- Body of a tilting camera head on a robot's mast.
- Datum: the tilt axis, midway between the fork's cheeks; x forward, y up, z along the axis, mm.
- The cheeks' inner faces are at z ±32. The fork's base lies 50.5 below the axis. Tilt runs from -45 to 90 degrees.
- Tilt servo: 34 × 20 × 23, its 6 mm shaft on the axis toward +z, fixed by M2 screws at (6, 7) and (-22, -7). Its mounting face lies at z = 27.
- Zoom camera: 52 × 28 × 32, looking forward, with two M3 threads 30 apart in its +z side.
- A round window, 28 × 2, goes in front of the lens.
- A separate 3 mm lid closes the -z side, outer face at z = -31.
- Rain, sun and knocks.
- 150 a year.

Servo and camera must share a shell whose lower side turns within 50.5 mm of the axis. The servo sits on the axis, so the camera goes above it, with its middle at (14, 26). The lower corners are rounded 22 and 30 mm, which brings their sweep to 49.

The shell is sintered PA12: deep, with posts inside and screw pockets from outside. Walls are 2.5 mm. The +z end is 4 mm thick, because it carries the servo. Its outer face is at z 31, only 1 mm from the cheek, so the servo's screw heads sink 2 mm into it. The camera's screws sit 11 mm down inside two posts, where M3 × 8 reaches.

At the front, a 34 mm boss holds the window in a recess 2.5 deep, so the 2 mm pane lies 0.5 below the rim and is spared scratches. Three full-length posts take the lid's tapping screws. The crown has a shallow panel, 0.6 deep.

The part in CadQuery (millimetres):

```python
"""Head shell."""

import cadquery as cq

COVER_T = 2.5
HEAD_W = 62
SERVO_SCREWS, ZOOM_AT, ZOOM_SCREWS = [(-6, -7), (22, 7)], (14, 26), [(-15, 0), (15, 0)]
HEAD_OUTLINE = [(-40, -42, 22), (44, -42, 30), (47, 48, 10), (-12, 50, 40), (-40, 26, 6)]
HEAD_LID_SCREWS = [(-34, 20), (-12, -36), (38, -8)]
HEAD_PANEL = (-34, 34)
HEAD_PANEL_W = 36
HEAD_PANEL_DEPTH = 0.6
CLEAR = {2: 2.4, 2.5: 2.9, 3: 3.4, 4: 4.5, 5: 5.5, 6: 6.6}


def shift(pattern, dx, dy):
    return [(x + dx, y + dy) for x, y in pattern]


def outline(corners, inset=0):
    """A wire through corners (x, y, radius), drawn in by inset."""
    wire = cq.Wire.makePolygon([cq.Vector(x, y, 0) for x, y, _ in corners], close=True)
    for x, y, radius in corners:
        corner = min(wire.Vertices(), key=lambda v: (v.Center() - cq.Vector(x, y, 0)).Length)
        wire = wire.fillet2D(radius, [corner])
    return wire.offset2D(-inset)[0] if inset else wire


def prism(corners, start, end, inset=0):
    return (
        cq.Workplane("XY")
        .add(outline(corners, inset))
        .toPending()
        .extrude(end - start)
        .translate((0, 0, start))
    )


half = HEAD_W / 2
zoom_screws = shift(ZOOM_SCREWS, *ZOOM_AT)
bottom = cq.Workplane("XY", origin=(0, 0, 3 - half))
top = cq.Workplane("XY", origin=(0, 0, half))

# sunk into the crown
panel = (
    cq.Workplane("XY")
    .box(HEAD_PANEL[1] - HEAD_PANEL[0], 40, HEAD_PANEL_W)
    .translate((sum(HEAD_PANEL) / 2, 40, 0))
    .cut(prism(HEAD_OUTLINE, -half, half, HEAD_PANEL_DEPTH))
)

shell = (
    prism(HEAD_OUTLINE, 3 - half, half)
    .faces(">Z")
    .edges()
    .fillet(2)
    .cut(prism(HEAD_OUTLINE, 3 - half, half - 4, COVER_T))
    .cut(panel)
)

shell = (
    shell.union(cq.Workplane("YZ", origin=(43.5, ZOOM_AT[1], 0)).circle(34 / 2).extrude(6))
    .copyWorkplane(cq.Workplane("YZ", origin=(49.5, 0, 0)))
    .pushPoints([(ZOOM_AT[1], 0)])
    .cboreHole(22, 28.5, 2.5, depth=8)
)

lid_posts = bottom.pushPoints(HEAD_LID_SCREWS).circle(8.5 / 2).extrude(HEAD_W - 6)
zoom_posts = (
    cq.Workplane("XY", origin=(0, 0, 16)).pushPoints(zoom_screws).circle(10 / 2).extrude(half - 17)
)

result = (
    shell.union(lid_posts)
    .union(zoom_posts)
    .copyWorkplane(bottom)
    .pushPoints(HEAD_LID_SCREWS)
    .circle(2.3 / 2)
    .cutBlind(11)
    .copyWorkplane(top)
    .pushPoints(zoom_screws)
    .cboreHole(CLEAR[3], 6.2, 11, depth=half - 16)
    .copyWorkplane(top)
    .pushPoints([(-x, -y) for x, y in SERVO_SCREWS])
    .cboreHole(CLEAR[2], 4.4, 2, depth=4)
    .copyWorkplane(top)
    .pushPoints([(0, 0)])
    .circle(8 / 2)
    .cutBlind(-4)
)
```
